- Outer half of a lid stay that collapses in a fire. It slides 42 mm on a rod.
- Datum: the rod's lower pin, lid open. "Up" is along the rod, "over" is towards the lid.
- Rod 9.5 mm, its head 12.4 mm; above it a spring, 11.8 mm across, ends 253 mm up.
- A 5 mm cross pin in the rod, 69 mm up, must stop the lid here. Shut, the lid rests on the tub.
- Lid: 5 mm pin, 24 mm over and 252 mm up, in a bracket 17 mm wide inside.
- The spring pushes on a flap, 12.4 mm wide, on a 5 mm pin 11 mm over and 250 mm up. Its tail lies at the back from 237 mm up.
- A fusible link, rated 13 to 200 N, ties tail to channel 19.5 mm from the flap's pin, on M3 studs 216 and 244 mm up.
- Spring: 90 N open, 177 N shut.
- 4,000 a year, splashed with cleaner.

Rod and spring need a guide that can't lose them, and the flap needs a way out. One folded strip gives both.

From 60 to 222 mm up it is a C, 13 mm square inside, with 0.3 mm around the rod's head. Its lips leave a 5 mm slit, too narrow for the rod or spring to escape. Above the lips the side walls widen into two ears. The back ends at 236 mm, so the flap's tail can close the rest and swing away when the link melts.

The spring fills the bore up to 253 mm, so both upper pins lie beside it, in the ears. With the flap's pin 11 mm over, the link carries 177 x 11 / 19.5 = 100 N, half of its upper limit. The ears are 16 mm across and fit the lid's bracket.

The slots' lower end stops the cross pin with the lid open. With it shut, 4 mm remains at the top, so the lid lands first.

It is 1.52 mm DC01, laser cut and folded. Zinc plating is thin enough for the sliding fit.

The model, in CadQuery:

```python
"""Stay channel."""

import cadquery as cq

GA16 = 1.52
PIN_HOLE = 5.4
CHANNEL, CHANNEL_FOOT, LIP_TOP, WEB_TOP, CHANNEL_SLIT = 13, 60, 222, 236, 5
SLOT_PIN, SLOT_LENGTH, LID_PIN, EAR_R = 69, 46, (24, 252), 7
FLAP_Z = 253
FLAP_PIN_Y = 11


def tube(width, radius):
    """Square bar with rounded corners, from the channel's foot to the top of its web."""
    return (
        cq.Workplane("XY", origin=(0, 0, CHANNEL_FOOT))
        .rect(width, width)
        .extrude(WEB_TOP - CHANNEL_FOOT)
        .edges("|Z")
        .fillet(radius)
    )


FLAP_PIN = (FLAP_PIN_Y, FLAP_Z - PIN_HOLE / 2)

flat = CHANNEL / 2 - 1.5 * GA16
tip, top = LID_PIN[0] + EAR_R, LID_PIN[1] + EAR_R

ears = (
    cq.Workplane("YZ")
    .polyline([(-flat, LIP_TOP + 2), (flat + 4, LIP_TOP + 2), (tip, top - 2 * EAR_R), (tip, top), (-flat, top)])
    .close()
    .extrude(CHANNEL / 2 + GA16, both=True)
    .edges("|X")
    .edges(">Y")
    .fillet(EAR_R - 1)
    .cut(cq.Workplane("XY").box(CHANNEL, 2 * tip, top, centered=(True, True, False)))
)

# lips keep rod and spring in
slit = cq.Workplane("XY", origin=(0, 0, CHANNEL_FOOT)).box(
    CHANNEL_SLIT, CHANNEL, LIP_TOP - CHANNEL_FOOT, centered=(True, False, False)
)
opening = cq.Workplane("XY", origin=(0, flat, LIP_TOP)).box(
    2 * CHANNEL, CHANNEL, WEB_TOP - LIP_TOP, centered=(True, False, False)
)
channel = tube(CHANNEL + 2 * GA16, 2 * GA16).cut(tube(CHANNEL, GA16)).cut(slit).cut(opening).union(ears)

pins = cq.Workplane("YZ").pushPoints([LID_PIN, FLAP_PIN]).circle(PIN_HOLE / 2).extrude(CHANNEL, both=True)
slot = (
    cq.Workplane("YZ")
    .center(0, SLOT_PIN + (SLOT_LENGTH + PIN_HOLE - 5) / 2)
    .slot2D(SLOT_LENGTH + PIN_HOLE, PIN_HOLE, 90)
    .extrude(CHANNEL, both=True)
)

result = channel.cut(pins).cut(slot)
```
